The 75 kg motor of a belt-driven compressor stands on this slide, which moves to fit and tension the belts.

Datum: the slide's underside, below the motor shaft's shoulder; x toward the pulley, y away from the compressor.

- Motor: feet 18 mm thick, 12 mm holes at x = -89 and -267, y = ±108.
- Subframe: flat, with M10 nuts at (-34, -160) and (-317, ±100).
- Travel: 20 mm toward the compressor, 25 mm away.
- Tensioning lug: 40 mm wide, welded on top at x = -36, from y = 88 to 100. An M12 screw pulls it.
- Room: belt guard at x = 6, air end's foot at y = -265, the tension screw's locknuts at y = 130, behind the lug, and the screw's fixed lug, which stands on the subframe from x = -56 to -16 and y = 152 to 164.

At the motor's peak of 79 N·m the belts drive with 79 / 0.09 = 878 N; their tension is estimated at 1,200 N. The place is dusty and indoors. 400 a year.

A flat plate does the whole job: S235, 12 mm thick, cut by laser and tapped.

- **Thickness.** The slide lies flat on the subframe, so no nut fits underneath and the motor's screws need thread in the plate. An M10 x 30 screw passes the 18 mm foot and a 2 mm washer. That leaves 10 mm in the thread, and the tip stops 2 mm short of the subframe.
- **Three slots, 55 x 10.4 mm.** An M10 screw has 45 mm of travel in them, and their ends are the stops. With 0.4 mm of play they keep the motor nearly square while it moves.
- **Main plate 278 x 284 mm.** It carries all four feet and the two far slots.
- **Strip 70 mm wide beside it.** It runs forward to y = -205, so that the third clamp screw stands in front of the motor and is open from above. Fully slackened, it stays 40 mm from the air end's foot. At the back it ends 4 mm beyond the lug, which leaves a ledge for the weld.

CAD program (FreeCAD, mm):

```python
"""Motor slide. Origin under the motor's shaft shoulder. IEC 132M base."""

import FreeCAD as App
import Part
from FreeCAD import Vector

SIDES = (1, -1)
M10 = (10, 1.5)
SLIDE_T, SLIDE_FRONT, SLIDE_BACK, SLIDE_TRAVEL = 12, 205, 104, (-20, 25)
MOTOR_FEET = [(x, s * 108) for x in (-89, -267) for s in SIDES]  # IEC 132M feet, 216 x 178
SLIDE_SCREWS = [(-34, -160), *((-317, s * 100) for s in SIDES)]  # one in front of the motor, open from above; two at its free end, away from the pulley


def slot(x, y, length, width, height):
    """An upright slot, long in y, centred on x and y; length is overall."""
    r = width / 2
    h = length / 2 - r
    outline = Part.Wire([
        Part.LineSegment(Vector(x + r, y - h, 0), Vector(x + r, y + h, 0)).toShape(),
        Part.Arc(Vector(x + r, y + h, 0), Vector(x, y + h + r, 0), Vector(x - r, y + h, 0)).toShape(),
        Part.LineSegment(Vector(x - r, y + h, 0), Vector(x - r, y - h, 0)).toShape(),
        Part.Arc(Vector(x - r, y - h, 0), Vector(x, y - h - r, 0), Vector(x + r, y - h, 0)).toShape(),
    ])
    return Part.Face(outline).extrude(Vector(0, 0, height))


slide = Part.makeBox(278, 284, SLIDE_T, Vector(-340, -142, 0))
slide = slide.fuse(Part.makeBox(70, SLIDE_FRONT + SLIDE_BACK, SLIDE_T, Vector(-80, -SLIDE_FRONT, 0)))
slide = slide.removeSplitter()
slide = slide.makeFillet(8, [e for e in slide.Edges if e.BoundBox.ZLength > SLIDE_T / 2])

holes = [Part.makeCylinder(M10[0] / 2, SLIDE_T, Vector(x, y, 0)) for x, y in MOTOR_FEET]
slots = [
    slot(x, y - sum(SLIDE_TRAVEL) / 2, SLIDE_TRAVEL[1] - SLIDE_TRAVEL[0] + M10[0], 10.4, SLIDE_T)
    for x, y in SLIDE_SCREWS
]
slide = slide.cut(holes + slots)

result = slide
Part.show(result)
```
